A single-channel pipetting probe needs a stiff liquid line between its connector and the nozzle that picks up tips.

Take the floor of the connector's socket as zero, and measure downward:

- connector socket: 4.05 mm bore, 12 deep, to be leak-tight for good;
- the nozzle's socket has a 4.05 bore, is 6 deep, and its floor is at 134.5;
- a plastic carrier guides the line in a 4.1 bore, down to 57.5;
- the nozzle ends at 146.5.

Pressing on a tip loads it with 45 N endwise. The drive that moves the probe front to back can push the nozzle's end sideways with 11 N at its peak. The passage may nowhere be narrower than 1.6. The line also conducts the signal that finds the liquid surface, and buffers run through it. We need 150 a year.

Both sockets call for 4 mm outside, and their floors for a length of 134.5. That leaves the material and the wall. A brazed joint, buffers and the signal all suit 316 stainless steel, and drawn tube only has to be cut and deburred.

A wall of 0.75 leaves a 2.5 bore, well over the narrowest passage allowed. The side load settles the strength: 11 N at 89 mm below the carrier is 979 N mm, which on a section modulus of 5.3 mm³ gives 184 MPa. That is below the yield of even soft 316, about 205 MPa, but only by a tenth.

Endwise, the free 89 mm would buckle at about 640 N, fourteen times the load. The ends are square, so that they stand on both socket floors. It is passivated after brazing.

The model, in CadQuery:

```python
"""Probe tube. Its origin is at its lower end, on the floor of the nozzle's socket, and z points up to the connector; the z limits below are heights over the bench."""

import cadquery as cq

SHEET = 1.5  # thickness of the strap under the connector's head
PROBE_BLOCK_Z = (274, 336)
STRAP_Z = (PROBE_BLOCK_Z[1], PROBE_BLOCK_Z[1] + SHEET)
UNION_L, UNION_SOCKET = 18, 12  # the tube is brazed into its stud
PROBE_TUBE_Z = (197, STRAP_Z[1] - UNION_L + UNION_SOCKET)
PROBE_TUBE_D = 4
PROBE_TUBE_WALL = 0.75


def length(span):
    return span[1] - span[0]


result = (
    cq.Workplane("XY")
    .circle(PROBE_TUBE_D / 2)
    .circle(PROBE_TUBE_D / 2 - PROBE_TUBE_WALL)
    .extrude(length(PROBE_TUBE_Z))
)
```
